- The user turns a micrometer spindle with this part and reads fractions of a turn on it. The pitch is 0.5 mm; one division must be 0.01 mm.
- It surrounds a fixed 13 mm sleeve over the full 25 mm range. A 12 mm ring on the same axis must also pass inside.
- The spindle ends in a cone, 5.3 mm at the large end, 4.5 mm long, tapering 1:10 on diameter. An M2.5 screw in its end pulls a 14.6 mm cap against the thimble.
- From the reading edge to the cone's large end is 34.5 mm.
- Torque by hand: up to 0.3 N m, without slip.
- The zero must be adjustable by turning the thimble on the spindle.
- Laboratory air, alcohol wipes; 400 a year.

A taper seat lets the zero be set at any angle and still carries the torque. With friction of 0.15, 0.3 N m needs about 160 N of pull, which an M2.5 screw gives easily. The hub is 5 mm long, 0.5 mm longer than the cone, so the cap bears on the thimble and draws it up.

The skirt is bored 13.2 mm and turned to 15 mm, a 0.9 mm wall. Its front bevels down to 13.7 mm over 2.6 mm, which brings the graduations close to the sleeve and reduces parallax. Fifty lines give 0.01 mm each; every fifth is longer. The long lines are numbered 0, 5, 10 and so on to 45. Without figures all ten would be alike, nothing would show which is zero, and a reading could be wrong by a multiple of 0.05 mm. The figures are 1.5 mm high and 0.08 mm deep, start 0.4 mm behind the lines, and stand upright when the reading edge is on the left. The numbers run clockwise seen from the knurled end, since the reading rises as the spindle backs out of its right-hand thread.

The rear 16.5 mm has a diamond knurl, 15.5 mm across. It is cut, since rolling would crush the thin skirt. The part is turned from 11SMnPb30, its taper is ground, and satin chrome protects it and keeps glare off the scale.

The part in CadQuery (millimetres):

```python
"""Thimble."""

from math import cos, pi, radians, sin, tan
import cadquery as cq

PRESS = 0.02
SIDE = 60
END = SIDE / 2
READING = 15
DIVISIONS = 50
BARREL_Y = 42
STEM_L = 19
SCALE_ZERO = 5.5
SPINDLE_L = 90.5
CONE_L = 4.5
CONE_D = 5.3
CONE_TAPER = 1 / 10
THIMBLE_D, THIMBLE_L, THIMBLE_BORE, LIP_D, BEVEL_L, KNURL_D, KNURL_L = 15, 39.5, 13.2, 13.7, 2.6, 15.5, 16.5
SLEEVE_Y = BARREL_Y + STEM_L
THIMBLE_Y = SLEEVE_Y + SCALE_ZERO + READING
HUB_FROM = END + SPINDLE_L - CONE_L - THIMBLE_Y
HUB_D = (CONE_D - PRESS, CONE_D - PRESS - (THIMBLE_L - HUB_FROM) * CONE_TAPER)
KNURL_TEETH, KNURL_ROWS, KNURL_DEPTH, KNURL_ANGLE = 36, 8, 0.22, 120
TICK_DEPTH = 0.08
TICK_ANGLE = 60
SHORT_TICK = 2
LONG_TICK = 3.2
SHORT_LINE = [(LIP_D, 0), (LIP_D + (THIMBLE_D - LIP_D) * SHORT_TICK / BEVEL_L, SHORT_TICK)]
LONG_LINE = [(LIP_D, 0), (THIMBLE_D, BEVEL_L), (THIMBLE_D, LONG_TICK)]
FIGURE_H = 1.5
FIGURE_Z = LONG_TICK + 0.4
STROKE = FIGURE_H / 10
# Outlines of the figures that the numbers need, 5 strokes wide and 10 high
FIGURES = {
    "0": [[(0, 0), (5, 0), (5, 10), (0, 10)], [(1, 1), (4, 1), (4, 9), (1, 9)]],
    "1": [[(2, 0), (3, 0), (3, 10), (2, 10)]],
    "2": [[(0, 0), (5, 0), (5, 1), (1, 1), (1, 4.5), (5, 4.5), (5, 10), (0, 10), (0, 9), (4, 9), (4, 5.5), (0, 5.5)]],
    "3": [[(0, 0), (5, 0), (5, 10), (0, 10), (0, 9), (4, 9), (4, 5.5), (1, 5.5), (1, 4.5), (4, 4.5), (4, 1), (0, 1)]],
    "4": [[(4, 0), (5, 0), (5, 10), (4, 10), (4, 5.5), (1, 5.5), (1, 10), (0, 10), (0, 4.5), (4, 4.5)]],
    "5": [[(5, 0), (0, 0), (0, 1), (4, 1), (4, 4.5), (0, 4.5), (0, 10), (5, 10), (5, 9), (1, 9), (1, 5.5), (5, 5.5)]],
}


def turned(*points):
    """A solid of revolution about z from (diameter, z) points."""
    profile = cq.Workplane("XZ").polyline([(d / 2, z) for d, z in points]).close()
    return profile.revolve(360, (0, 0, 0), (0, 1, 0))


def tick_section(origin):
    """The engraver's vee, with the surface at the origin and the air toward x."""
    half = 2 * TICK_DEPTH * tan(radians(TICK_ANGLE / 2))
    vee = [(-TICK_DEPTH, 0), (TICK_DEPTH, -half), (TICK_DEPTH, half)]
    return cq.Face.makeFromWires(cq.Workplane("XY", origin=origin).polyline(vee).close().val())


def tick(start, end):
    """An engraved line between two (diameter, z) points."""
    a, b = (cq.Vector(d / 2, 0, z) for d, z in (start, end))
    return cq.Solid.extrudeLinear(tick_section(a.toTuple()), b - a)


def ticks(start, end, numbers):
    """The same engraved line at the numbered divisions around z."""
    line = tick(start, end)
    return cq.Compound.makeCompound(
        [line.moved(cq.Location((0, 0, 0), (0, 0, 1), i * 360 / DIVISIONS)) for i in numbers]
    )


def figures(numbers):
    """Engraved numbers behind the long lines; they rise clockwise, seen from the knurled end."""
    solids = []
    for i in numbers:
        for place, figure in enumerate(str(i)):
            wires = [
                cq.Wire.makePolygon(
                    [cq.Vector(THIMBLE_BORE / 2, (5 - v) * STROKE, FIGURE_Z + (7 * place + u) * STROKE) for u, v in outline],
                    close=True,
                )
                for outline in FIGURES[figure]
            ]
            solid = cq.Solid.extrudeLinear(cq.Face.makeFromWires(wires[0], wires[1:]), cq.Vector(1, 0, 0))
            solids.append(solid.moved(cq.Location((0, 0, 0), (0, 0, 1), -i * 360 / DIVISIONS)))
    # The core keeps the floor of the figures round, and so their depth even
    core = cq.Solid.makeCylinder(THIMBLE_D / 2 - TICK_DEPTH, THIMBLE_L)
    return cq.Compound.makeCompound(solids).cut(core)


def diamond_knurl():
    """A round covered with pyramids: peaks and roots alternate like the squares of a chessboard."""
    def node(i, j):
        radius, angle = KNURL_D / 2 - KNURL_DEPTH + height * ((i + j + 1) % 2), i * pi / KNURL_TEETH
        return radius * cos(angle), radius * sin(angle), j * KNURL_L / (2 * KNURL_ROWS)

    around, rows = range(2 * KNURL_TEETH), 2 * KNURL_ROWS
    height = KNURL_L / rows / tan(radians(KNURL_ANGLE / 2))
    facets = [[node(i, j) for i in around] for j in (0, rows)]
    for i in around:
        for j in range(rows):
            a, b = (i, i + 1) if (i + j) % 2 else (i + 1, i)
            facets += [[node(a, j), node(b, j + 1), peak] for peak in (node(b, j), node(a, j + 1))]
    faces = [
        cq.Face.makeFromWires(cq.Wire.makePolygon([cq.Vector(*point) for point in facet], close=True))
        for facet in facets
    ]
    return cq.Workplane(obj=cq.Solid.makeSolid(cq.Shell.makeShell(faces)))


long_ticks = range(0, DIVISIONS, 5)
short_ticks = [i for i in range(DIVISIONS) if i % 5]

result = (
    turned((0, 0), (LIP_D, 0), (THIMBLE_D, BEVEL_L), (THIMBLE_D, THIMBLE_L - KNURL_L), (0, THIMBLE_L - KNURL_L))
    .union(diamond_knurl().translate((0, 0, THIMBLE_L - KNURL_L)))
    .intersect(cq.Workplane("XY").circle(KNURL_D / 2).extrude(THIMBLE_L))
    .cut(turned((0, 0), (THIMBLE_BORE, 0), (THIMBLE_BORE, HUB_FROM), (HUB_D[0], HUB_FROM), (HUB_D[1], THIMBLE_L), (0, THIMBLE_L)))
    .cut(ticks(*SHORT_LINE, short_ticks))
    .cut(ticks(*LONG_LINE[:2], long_ticks))
    .cut(ticks(*LONG_LINE[1:], long_ticks))
    .cut(figures(long_ticks))
)
```
